This gear sits on a car's rear axle and turns two valve gears at half the axle's speed. Both have 20 teeth, module 3, 20° pressure angle, with axes 45.3 mm in front of and behind the axle.

Along the axle, from the car's centre plane to the right:
- 39 mm: outer face of a 608 bearing; touch only its inner ring, 12.5 mm across, and leave 0.2 mm of play
- 49 mm: middle of an 8 mm long flat on the 8 mm axle, 3.5 mm from its axis
- 60 to 72 mm: the valve gears
- 70 mm: end of a spacer

Running torque is 0.07 N m. If the car is pushed while its gears are locked, it is 0.4 N m. It runs indoors, with grease. One off.

Half speed against 20 teeth means ten teeth. Two such gears would stand 45 mm apart; a profile shift of 0.1 module opens that to the 45.3 mm given. The teeth are thinned by 0.2 mm so that printed flanks don't bind.

The worst tooth load is 0.4 / 0.015 = 27 N. The faces overlap by 10 mm, so root stress is about 27 / (10 x 3 x 0.2) = 4.5 MPa. PLA takes that, and a single gear is quickest to print: teeth down and solid, bore reamed to 8.1 mm.

The piece is 30.8 mm long, from the spacer to 0.2 mm short of the bearing. The teeth take up 14 mm. A hub 20 mm across follows and holds a brass insert, whose M3 set screw meets the axle's flat. The last 2 mm narrows to 12 mm, so that it touches only the inner ring.

The model, in build123d:

```python
"""Pinion. Z starts at the spacer, 70 mm right of the car's centre plane, and runs left toward the bearing.

PINION_Y and REAR_HOUSING_Y count from the centre plane, positive to the left.
"""

from math import acos, cos, degrees, pi, radians, sin, tan
from build123d import *

REAR_TURN = -36
AXLE_BORE = 8.1
NOSE_D, NOSE_L, END_PLAY = 12, 2, 0.2  # noses bear on the inner rings only
INSERT_D = 4
INSERT_L = 4
M3_CLEAR = 3.4
INSERT_SUNK = 0.3
LEAD_IN = 0.4
MODULE, PRESSURE_ANGLE, THINNING = 3, 20, 0.2
PINION_TEETH = 10
PINION_SHIFT = 0.1
PINION_W = 14
PINION_Y = -70
PINION_HUB_D, PINION_SCREW_AT = 20, 21
PINION_TURN = 24
REAR_HOUSING_Y = (-39, 49)
LOW = (Align.CENTER, Align.CENTER, Align.MIN)
HIGH = (Align.CENTER, Align.CENTER, Align.MAX)


def polar(r, angle):
    return r * cos(radians(angle)), r * sin(radians(angle))


def lathe_section(*points):
    """A half section of (radius, z) corners, ready to revolve about Z."""
    with BuildSketch(Plane.XZ) as section:
        with BuildLine():
            Polyline(*points, close=True)
        make_face()
    return section.sketch


def axle_hole_section(length, bore=AXLE_BORE, lead=LEAD_IN):
    r = bore / 2
    return lathe_section((0, 0), (r + lead, 0), (r, lead), (r, length - lead), (r + lead, length), (0, length))


def hub_screw_plane(hub_d, z, turn=0):
    """Where the insert of a radial hub screw lies, looking outward."""
    return Plane((*polar(hub_d / 2 - INSERT_SUNK, turn), z), x_dir=(0, 0, 1), z_dir=(*polar(1, turn), 0))


def hub_screw_hole(hub_d, z, turn=0):
    """The seat of the insert, and the way for the screw down to the axle."""
    with BuildPart(mode=Mode.PRIVATE) as hole:
        with Locations(hub_screw_plane(hub_d, z, turn).offset(1)):
            Cylinder(INSERT_D / 2, INSERT_L + 1.4, align=HIGH)
            Cylinder(M3_CLEAR / 2, hub_d / 2, align=HIGH)
    return hole.part


PINION_L = REAR_HOUSING_Y[0] - PINION_Y - END_PLAY


def gear_outline(teeth, shift=0.0):
    """Involute teeth, the first on +X. Small gears have round, undercut roots."""
    alpha = radians(PRESSURE_ANGLE)
    pitch = MODULE * teeth / 2
    base, tip, root = pitch * cos(alpha), pitch + MODULE, pitch + MODULE * (shift - 1.25)
    half = (pi / 2 + 2 * shift * tan(alpha) - THINNING / MODULE) / teeth + tan(alpha) - alpha
    radii = [base + (tip - base) * (k / 6) ** 2 for k in range(7)]
    flank = [(r, degrees(half - tan(acos(base / r)) + acos(base / r))) for r in radii]
    step, foot, corner = 360 / teeth, flank[0][1], 0.3 * MODULE
    with BuildSketch() as outline:
        with BuildLine():
            for at in (k * step for k in range(teeth)):
                Spline([polar(r, at - a) for r, a in flank])
                ThreePointArc(polar(tip, at - flank[-1][1]), polar(tip, at), polar(tip, at + flank[-1][1]))
                Spline([polar(r, at + a) for r, a in reversed(flank)])
                if teeth < 17:
                    ThreePointArc(polar(base, at + foot), polar(root, at + step / 2), polar(base, at + step - foot))
                else:
                    inset = degrees(corner / root)
                    Line(polar(base, at + foot), polar(root + corner, at + foot))
                    RadiusArc(polar(root + corner, at + foot), polar(root, at + foot + inset), corner)
                    Line(polar(root, at + foot + inset), polar(root, at + step - foot - inset))
                    RadiusArc(polar(root, at + step - foot - inset), polar(root + corner, at + step - foot), corner)
                    Line(polar(root + corner, at + step - foot), polar(base, at + step - foot))
        make_face()
    return outline.sketch


with BuildPart() as pinion:
    extrude(gear_outline(PINION_TEETH, PINION_SHIFT), PINION_W, dir=(0, 0, 1))
    Cylinder(PINION_HUB_D / 2, PINION_L - NOSE_L, align=LOW)
    Cylinder(NOSE_D / 2, PINION_L, align=LOW)
    revolve(axle_hole_section(PINION_L), Axis.Z, mode=Mode.SUBTRACT)
    add(hub_screw_hole(PINION_HUB_D, PINION_SCREW_AT, PINION_TURN - REAR_TURN), mode=Mode.SUBTRACT)

result = pinion.part
```
